- Closes the changeover gear of a 690 V switch, bears its selector and stops the handle.
- Datum: handle axis, x right, y up; z = 0 is the racks' back, forward positive.
- Back plate: 90.8 × 40.6 mm, z = -2 to 0. Barbs 7.6 mm wide at x ±26 reach y ±21.4, z = 0 to 2.2.
- Racks and pinions (x ±26.2) must stay below z = 5.2.
- Selector: 39.8 mm disc up to z = 7.6, star up to 14, then a 9.6 mm journal. A vane 4 mm wide and 18.9 mm long, z = 7.6 to 14, points left at 0 and must stop 90° either way under 4 Nm.
- Detent shoe: 23.4 mm wide, z = 7.8 to 13.8, sliding along x; its spring needs a seat at x = 25.5.
- At 0 a 3 mm lock pin enters at y = -13.4. Padlocked, it may stand only 2 mm deep and must still hold 4 Nm.
- Handle's back: z = 19.8. Board window: 46 mm high.
- Indoors, fire-resistant, insulating. 30,000 a year.

Besides closing the gear, this cover has to guide, bear and stop most of it, so its inside is a set of ribs in one moulding. Flame-retardant glass-filled nylon insulates and is stiff enough for the stops.

The body is 44 mm high, to pass the 46 mm window, with 1.6 mm walls. Its panel ends 0.3 mm behind the handle.

Ribs at x ±26.2 reach back to z = 5.2 and keep racks and pinions down. The right one also seats the detent spring.

The vane lands on the ends of two ribs, 12.5 and 16.5 mm from the axis. At 4 Nm that is 4 / 0.0145 = 276 N. Draft leaves the ribs about 1.1 mm thick there, so 276 / (2 × 1.1 × 6) = 21 MPa. The inner ribs also guide the detent shoe.

A boss gives the lock pin a hole 5.4 mm deep. At 4 Nm the pin bears on it with 4 / 0.0134 = 299 N. With the pin 2 mm in, less its chamfer, 299 / (3 × 1.8) = 55 MPa presses on the plastic, which needs a test.

Four windows take the back plate's barbs and cost the tool a slide above and below.

CAD program (build123d, mm):

```python
"""Front cover.

Drawn with z = 0 at its back rim, 2 mm behind the racks' back. Sizes in _Z count from the switch's mounting plane.
"""

from build123d import *

DRAFT = 0.6
WALL = 1.6
RIB = 2
PLAY, FIT = 0.2, 0.1
WIDTH = 52.4
SIDE = WIDTH / 2
NOSE_Z = 62.2
DETENT_SPRING = (0.7, 5, 10.5, 20.5, 17.8)
JOURNAL_D = 9.6
FRONT_H, FRONT_Z, FRONT_L, PANEL_W = 44, 69.5, 21.5, 45
PANEL_Z = FRONT_Z + FRONT_L
FRONT_END = [(47.6, 0), (45.9, 6.5), (43.2, 13)]
FRONT_WING = [FRONT_END[-1], (33, 16.3), (PANEL_W / 2, 19.2)]
CATCH_X, CATCH_W, CATCH_L, HOLE_Y, HOLE_D, TICK_X, TICK_PITCH = 26, 8, 2.3, 18, 2.8, 17.5, 1.3
PLATE_Z = FRONT_Z + RIB
PLINTH_L = PLATE_Z - NOSE_Z
GEAR_T = 5
RACK_H = 36
DISC_Z = PLATE_Z + GEAR_T + PLAY
DISC_T = 2.4
HUB_D = 13
STAR_Z = 85.5
VANE_W = 4
VANE_STOPS = (12.5, 16.5)
DETENT_Z = DISC_Z + DISC_T + PLAY
LOCK_Y = -13.4
LOCK_PIN_D = 3


def level(z):
    return Plane.XY.offset(z)


def block(x, y, z, mode=Mode.ADD):
    """A box between limits; a single number is a width about the middle."""
    spans = [s if isinstance(s, tuple) else (-s / 2, s / 2) for s in (x, y, z)]
    with Locations(tuple((a + b) / 2 for a, b in spans)):
        Box(*(abs(b - a) for a, b in spans), mode=mode)


def front_shape(inset):
    """The front cover's body, or with an inset the room inside it."""
    with BuildPart(mode=Mode.PRIVATE) as shape:
        with BuildSketch(Plane.XZ):
            with BuildLine():
                Polyline((0, -PLINTH_L), (FRONT_END[0][0] + 1, -PLINTH_L), FRONT_END[0])
                ThreePointArc(*FRONT_END)
                ThreePointArc(*FRONT_WING)
                Polyline(FRONT_WING[-1], (PANEL_W / 2 - PLAY, FRONT_L), (0, FRONT_L))
                mirror(about=Plane.YZ)
            make_face()
            if inset:
                offset(amount=-inset)
        extrude(amount=FRONT_H, both=True)
        with BuildSketch(Plane.YZ):
            Trapezoid(FRONT_H - 2 * inset, FRONT_L, 90 - DRAFT, align=(Align.CENTER, Align.MIN))
        extrude(amount=WIDTH, both=True, mode=Mode.INTERSECT)
    return shape.part


with BuildPart() as room:
    add(front_shape(WALL))
    with BuildSketch(level(FRONT_L)):  # ribs that keep racks and pinions down
        with GridLocations(WIDTH, 0, 2, 1):
            Rectangle(1.3, RACK_H)
    extrude(amount=DISC_Z - PANEL_Z, taper=DRAFT, mode=Mode.SUBTRACT)
    with BuildSketch(level(FRONT_L)):  # stops for the selector's vane, which also guide the detent
        with Locations([(VANE_W / 2 - FIT, way * y) for y in VANE_STOPS for way in (1, -1)]):
            Rectangle(SIDE - VANE_W / 2, 1.3, align=(Align.MIN, Align.CENTER))
    extrude(amount=DETENT_Z + PLAY - PANEL_Z, taper=DRAFT, mode=Mode.SUBTRACT)
    with BuildSketch(level(FRONT_L)):  # bosses for selector and lock pin, and ribs over the detent
        Circle(HUB_D / 2)
        Rectangle(LOCK_PIN_D + 2 * RIB, FRONT_H / 2 - 4, align=(Align.CENTER, Align.MAX))
        with GridLocations(0, DETENT_SPRING[1], 1, 2):
            Rectangle(SIDE, 1.3, align=(Align.MIN, Align.CENTER))
    extrude(amount=STAR_Z + FIT - PANEL_Z, taper=DRAFT, mode=Mode.SUBTRACT)
with BuildPart() as cover:
    add(front_shape(0))
    fillet(cover.edges().filter_by_position(Axis.Z, 1, FRONT_L), 0.4)
    add(room.part, mode=Mode.SUBTRACT)
    with BuildSketch(level(FRONT_L)):  # selector bearing, and the hole that takes the lock pin at 0
        Circle((JOURNAL_D + PLAY + FIT) / 2)
        with Locations((0, LOCK_Y)):
            Circle(LOCK_PIN_D / 2 + PLAY)
    extrude(amount=STAR_Z - PANEL_Z, taper=DRAFT, mode=Mode.SUBTRACT)
    with Locations((0, HOLE_Y, FRONT_L)):
        CounterSinkHole(HOLE_D / 2, HOLE_D / 2 + 0.3, WALL, 90)
    with GridLocations(2 * CATCH_X, FRONT_H, 2, 2):
        block(CATCH_W, 2 * RIB, (RIB, RIB + CATCH_L), Mode.SUBTRACT)
    with Locations([(x, 0, FRONT_L) for x in (-TICK_X, TICK_X, TICK_X + TICK_PITCH)]):  # position ticks
        block(0.6, 3, (-0.4, 0), Mode.SUBTRACT)

result = cover.part
```
